Between the intermediate and inner members of a drawer-type slide, two rows of 5 mm balls need a common cage. The rows lie at x = 7, z = ±14.96 (x from the slide's back, z from mid-height).

The intermediate web's face is at x = 5.2 within z = ±8.8, and falls to x = 2.8 beyond ±12.2. Parts of the inner member pass above x = 7.4, and between z = 11.2 and 13.3, either side of the middle, its curled edges reach down to x = 4.2. At each row the cage's edge must run through a gap from z = 13.3 to 14.5, either side of the middle. The raceways touch the balls above and below in z.

Along the slide, y rearward, a stop holds the cage's rear at y = 302 when shut. It rolls 87.5 mm forward, and must stay behind y = 25. Fully drawn, 150 N acts 134 mm ahead of the cage's middle.

Balls must stay in when the inner member is taken out. Greased, indoors; 50,000 cages a year.

With a gap of 1.2 mm for each edge, only thin sheet fits. I choose 0.5 mm DC01 from a progressive die, zinc plated. The web steps over the intermediate member's ridge, 0.6 mm clear of it and 1.1 mm below the inner member's parts there. Beyond the ridge the sides drop to x = 3.45, 0.4 mm clear of the intermediate web and 0.5 mm below the inner member's curled edges.

The load tries to tilt the inner member, so the rows are long: 15 balls each, 10 mm apart, over 140 mm. Shared in proportion to distance, the end ball carries 10 + 150 × 134 × 70 / 28,000 = 60 N. The cage is 152 mm long, and fully drawn its front is at y = 62.5, well behind the limit.

Each ball lies on the edges of its pocket. Two fingers, 1.6 mm wide, stand before and behind it along the rail. They leave the die upright, so the ball drops in, and are then pinched 25° past its middle. That keeps it in with the inner member away, and leaves the raceway contacts free. Five windows are pierced in the web.

CAD program (FreeCAD, mm):

```python
"""Ball cage."""

import FreeCAD as App
import Part
from FreeCAD import Vector
from math import atan2, cos, degrees, hypot, pi, radians, sin, sqrt

HEIGHT = 45
WIDTH = 14
OUTER_T = 1.2
OUTER_BALL, INNER_BALL = 4, 5
PLAY = 0.02  # between a ball and each raceway; balls of graded sizes set it for each batch of members
SEAT_R, RACE_R = OUTER_BALL / 2 + PLAY, INNER_BALL / 2 + PLAY
OUTER_ROWS, OUTER_ROW_Z = (OUTER_T + SEAT_R, WIDTH - OUTER_T - SEAT_R), HEIGHT / 2 - OUTER_T - SEAT_R
MIDDLE_T = 1.2
CAGE_T, CAGE_R, CAGE_LENGTH, CAGE_REAR = 0.5, 0.6, 152, 302
CAGE_X, CAGE_SIDE_X, CAGE_RIDGE_HALF, CAGE_RIDGE_FOOT = 6.05, 3.45, 9.9, 12.3
CAGE_TIP_X, CAGE_DROP = 13, 1.1
POCKET_BACK, POCKET_FRONT, POCKET_HALF, POCKET_MOUTH = 2.4, 2.05, 3.5, 2.5  # from the ball's centre, but the mouth's whole width
FINGER_W, FINGER_R, FINGER_WRAP = 1.6, (INNER_BALL + CAGE_T) / 2 + 0.05, 25
POCKET_YS = [CAGE_REAR - CAGE_LENGTH / 2 + 10 * i for i in range(-7, 8)]
WINDOW, WINDOW_YS = (18, 8), [CAGE_REAR - CAGE_LENGTH / 2 + 28 * i for i in range(-2, 3)]
SHEET = 1.5

X, Y, Z = Vector(1, 0, 0), Vector(0, 1, 0), Vector(0, 0, 1)


def polar(centre, length, angle):
    return centre[0] + length * cos(radians(angle)), centre[1] + length * sin(radians(angle))


SEAT = SEAT_R + MIDDLE_T / 2
CREST_R = RACE_R + MIDDLE_T / 2
RACE_X, RACE_Z = WIDTH / 2, OUTER_ROW_Z - sqrt((SEAT + CREST_R) ** 2 - (WIDTH / 2 - OUTER_ROWS[0]) ** 2)
CAGE_Z = RACE_Z - CAGE_DROP
CAGE_PATH = [(CAGE_X, 0, 0), (CAGE_X - CAGE_R, CAGE_RIDGE_HALF, CAGE_R), (CAGE_SIDE_X + CAGE_R, CAGE_RIDGE_FOOT, -CAGE_R),
             (CAGE_SIDE_X + CAGE_R, CAGE_Z - CAGE_R, -CAGE_R), (CAGE_TIP_X, CAGE_Z, 0)]
FINGER_PATH = [(POCKET_HALF, -CAGE_DROP, 0), (POCKET_HALF, CAGE_R - CAGE_DROP, -CAGE_R), (0, 0, FINGER_R),
               (*polar(polar((0, 0), FINGER_R, FINGER_WRAP), 0.1, FINGER_WRAP + 90), 0)]  # about its ball's centre


def straights(path):
    """Length and heading of the straights before, between and after the bends of a mid-line."""
    runs = []
    for (x0, z0, r0), (x1, z1, r1) in zip(path, path[1:]):
        length = sqrt(max(0, hypot(x1 - x0, z1 - z0) ** 2 - (r1 - r0) ** 2))
        runs.append((length, degrees(atan2(z1 - z0, x1 - x0) - atan2(r1 - r0, length))))
    return runs


def turn(before, after):
    return (after - before + 180) % 360 - 180


def strip(origin, across, path, t):
    """The section of a bent strip of thickness t."""
    def point(centre, length, angle):
        u, v = polar(centre, length, angle)
        return origin + across * u + Z * v

    # up the right-hand side of the mid-line, then back down the other
    back = [(x, z, -r) for x, z, r in reversed(path)]
    edges = []
    first = here = None
    for way in (path, back):
        runs = straights(way)
        start = point(way[0][:2], t / 2, runs[0][1] - 90)
        if first is None:
            first = start
        else:
            edges.append(Part.LineSegment(here, start).toShape())
        here = start
        for (length, heading), (_, after), (x, z, r) in zip(runs, runs[1:] + runs[-1:], way[1:]):
            if length > 0.001:
                end = point((x, z), r + t / 2, heading - 90)
                edges.append(Part.LineSegment(here, end).toShape())
                here = end
            if r:
                middle = heading + turn(heading, after) / 2
                end = point((x, z), r + t / 2, after - 90)
                edges.append(Part.Arc(here, point((x, z), r + t / 2, middle - 90), end).toShape())
                here = end
    edges.append(Part.LineSegment(here, first).toShape())
    return Part.Face(Part.Wire(edges))


def open_finger():
    """Mid-line of a cage's finger as it leaves the die: upright, so that the ball drops in."""
    section = strip(Vector(), Y, FINGER_PATH, CAGE_T)
    leg = section.Area / CAGE_T - pi / 2 * CAGE_R
    return [*FINGER_PATH[:2], (POCKET_HALF - CAGE_R, CAGE_R - CAGE_DROP + leg, 0)]


def window(y):
    length, width = WINDOW
    x, half, r = CAGE_X - SHEET, (length - width) / 2, width / 2
    a, b = Vector(x, y - half, -r), Vector(x, y + half, -r)
    c, d = Vector(x, y + half, r), Vector(x, y - half, r)
    outline = Part.Wire([
        Part.LineSegment(a, b).toShape(),
        Part.Arc(b, Vector(x, y + length / 2, 0), c).toShape(),
        Part.LineSegment(c, d).toShape(),
        Part.Arc(d, Vector(x, y - length / 2, 0), a).toShape(),
    ])
    return Part.Face(outline).extrude(X * (2 * SHEET))


pinched = True

finger = strip(Vector(RACE_X - FINGER_W / 2, 0, RACE_Z), Y,
               FINGER_PATH if pinched else open_finger(), CAGE_T).extrude(X * FINGER_W)

# the four fingers of a pair of pockets
fingers = [finger, finger.mirror(Vector(), Y)]
fingers += [f.mirror(Vector(), Z) for f in fingers]

windows = [window(y) for y in WINDOW_YS]

pockets = []
for z in (CAGE_Z, -CAGE_Z):
    for y in POCKET_YS:
        for length, width in ((POCKET_BACK + POCKET_FRONT, 2 * POCKET_HALF), (CAGE_TIP_X, POCKET_MOUTH)):
            corner = Vector(RACE_X - POCKET_BACK, y - width / 2, z - CAGE_T)
            pockets.append(Part.makeBox(length, width, 2 * CAGE_T, corner))

half_cage = strip(Vector(0, CAGE_REAR - CAGE_LENGTH, 0), X, CAGE_PATH, CAGE_T).extrude(Y * CAGE_LENGTH)
cage = half_cage.fuse(half_cage.mirror(Vector(), Z)).removeSplitter()
cage = cage.cut(windows).cut(pockets).removeSplitter()
cage = cage.multiFuse([f.translated(Vector(0, y, 0)) for y in POCKET_YS for f in fingers]).removeSplitter()

result = cage
Part.show(result)
```
